In storage and transport, a module's optical port must be closed against dust by a stopper that fingers can pull out; 50,000 are needed a year. Measured inward from the nose's front face, the mouth is 12.9 x 8.1 mm and open below for its first 4.4 mm; two springy hooks, 3.0 mm tall and level with the axis, leave 8.5 mm between their noses, catch at 2.5, and stand 9.7 mm apart behind that. Guides above and below, 5.1 mm apart at their inner end, start at 4.3, a wall closes the port at 12.3, and the 6.4 x 2.5 mm ferrule, which must not be touched, has its face at 10.8 and its pins reaching out to 8.3; outside, there is 15 mm between two handle rails.

The ferrule needs the protection most, so the stopper has a hollow stem that goes round it and ends on the port's wall. The cup is 7.0 x 3.1 mm and 5.8 mm deep: 0.3 mm clear round the ferrule and 1.5 mm beyond the pins.

The stem is 12.6 mm long, 0.3 mm more than the wall's depth, so that its rim is pressed on. At just 12.3 mm, a moulding 0.2 mm short would leave a gap; dust can get there, as the lower lip ends 0.2 mm before the port's floor begins. The squeezed rubber can push the grip slightly off the nose, but the hooks bear on the stem's slope after about 0.05 mm, so even a moulding 0.2 mm short stays pressed on.

The stem is also 5.3 mm high, so the guides press its walls in by up to 0.1 mm each. That still leaves about 0.25 mm above and below the ferrule; a cup of 6.6 x 2.7 mm would leave only about 0.05 mm, less than rubber mouldings vary.

Everything is EPDM rubber, pressed in one piece. The stem is 8.4 mm wide between the hook noses and 9.5 mm behind them, so each hook catches 0.5 mm of rubber and lets go at a firm pull.

Two lips lie above and below the hooks. The upper one fills the mouth with about 0.1 mm of squeeze; the lower one lies mostly in the opening below. They are equal, so the stopper fits either way up.

The grip is 13.2 mm wide and fits between the rails. It is waisted for finger and thumb, and pocketed on both faces to leave walls of at least 1.4 mm and a 1.2 mm web.

CAD program (CadQuery, mm):

```python
"""Dust plug. x = 0 bears on the nose."""

import cadquery as cq

FACE_X = -61.0
PORT_W = 12.6
PORT_H = 7.8
MT_W = 6.4
MT_H = 2.5
CATCH_X = -8.3
HOOK_W = 3.0
HOOK_ROOT = 1.5
HOOK_SLOPE = 0.25
GUIDE_X = -6.5
DRAFT = 0.6
EDGE_R = 0.3
CORNER_R = 0.5
PLAY = 0.1
GAP = 0.2
NOSE_X = -71.8
GRIP_L, GRIP_W, GRIP_H, WAIST_W, WAIST_H, GRIP_R = 10.5, 13.2, 8.6, 9.6, 5.4, 8.0
GRIP_LAND, GRIP_BLEND, GRIP_WALL, GRIP_RIB, POCKET_W, POCKET_WAIST = 1.0, 0.8, 1.4, 1.2, 9.6, 7.2
RIM_SQUEEZE, CUP_PLAY = 0.3, 0.3
STEM_L, STEM_W, STEM_H, NECK_W, STEM_LEAD, CUP_L = FACE_X + HOOK_ROOT + RIM_SQUEEZE - NOSE_X, 9.5, 5.3, 8.4, 1.5, 5.8
BUNG_L, BUNG_OVER = FACE_X + GUIDE_X - PLAY - NOSE_X, 0.55


def both_sides(half):
    """A closed outline from its half on the +y side."""
    return [*half, *[(x, -y) for x, y in reversed(half)]]


def drafted(x0, width, height, radius, length, angle):
    """A rounded rectangle at x0, extruded along +x, narrowing by the draft angle."""
    return (
        cq.Workplane("YZ", origin=(x0, 0, 0))
        .sketch().rect(width, height).vertices().fillet(radius).finalize()
        .extrude(length, taper=angle)
    )


def from_middle(edge):
    """How far along x an edge lies from the middle of the grip."""
    return abs(edge.Center().x + GRIP_L / 2)


def waisted(plane, end, waist, half):
    """A prism that narrows in the middle, for finger and thumb."""
    outline = both_sides([(-GRIP_L, end / 2), (GRIP_LAND - GRIP_L, end / 2), (-GRIP_L / 2, waist / 2),
                          (-GRIP_LAND, end / 2), (0, end / 2)])
    return (
        cq.Workplane(plane).workplane(offset=-half)
        .polyline(outline).close().extrude(2 * half)
        .edges().filter(lambda e: from_middle(e) < PLAY).fillet(GRIP_R)
        .edges().filter(lambda e: abs(from_middle(e) - GRIP_L / 2 + GRIP_LAND) < PLAY).fillet(GRIP_BLEND)
    )


ridge = FACE_X + CATCH_X - NOSE_X

plug = (
    waisted("XY", GRIP_W, WAIST_W, GRIP_H)
    .intersect(waisted("XZ", GRIP_H, WAIST_H, GRIP_W))
    .edges().filter(lambda e: abs(e.tangentAt(0.5).x) > 0.1 or e.Center().x < PLAY - GRIP_L)
    .fillet(CORNER_R)
)

pockets = (
    cq.Workplane("XY", origin=(0, 0, GRIP_RIB / 2))
    .polyline([(GRIP_WALL - GRIP_L, GRIP_RIB / 2), (GRIP_WALL - GRIP_L, POCKET_W / 2), (-GRIP_L / 2, POCKET_WAIST / 2),
               (-GRIP_WALL, POCKET_W / 2), (-GRIP_WALL, GRIP_RIB / 2)])
    .close().extrude(GRIP_H)
    .edges("|Z").filter(lambda e: from_middle(e) < PLAY).fillet(GRIP_R + GRIP_WALL)
    .edges("|Z").filter(lambda e: from_middle(e) > GRIP_L / 2 - GRIP_WALL - PLAY).fillet(CORNER_R)
    .mirror("XZ", union=True)
    .mirror("XY", union=True)
)
plug = plug.cut(pockets)

# alike either way up: two lips close the port's mouth above and below the hooks, which catch the stem
bung_w, bung_h = PORT_W + BUNG_OVER, PORT_H + BUNG_OVER
bung = (
    drafted(0, bung_w, bung_h, CORNER_R, BUNG_L, DRAFT)
    .faces(">X").edges().fillet(EDGE_R)
    .cut(cq.Workplane("XY").box(STEM_L, 2 * bung_w, HOOK_W + 2 * GAP, centered=(False, True, True)))
)

stem = (
    cq.Workplane("XY", origin=(0, 0, -STEM_H / 2))
    .polyline(both_sides([(0, NECK_W / 2), (ridge - HOOK_SLOPE, NECK_W / 2), (ridge + HOOK_SLOPE + PLAY, STEM_W / 2),
                          (STEM_L - STEM_LEAD, STEM_W / 2), (STEM_L, NECK_W / 2)]))
    .close().extrude(STEM_H)
    .faces(">X").edges("|Y").chamfer(EDGE_R)
)

# the hollow in the dust plug's stem, round ferrule and pins; its rim is drawn free, and squeezed on the port's wall when fitted
cup = drafted(STEM_L - CUP_L, MT_W + 2 * CUP_PLAY, MT_H + 2 * CUP_PLAY, EDGE_R, CUP_L, -DRAFT)

result = plug.union(bung).union(stem).cut(cup)
```
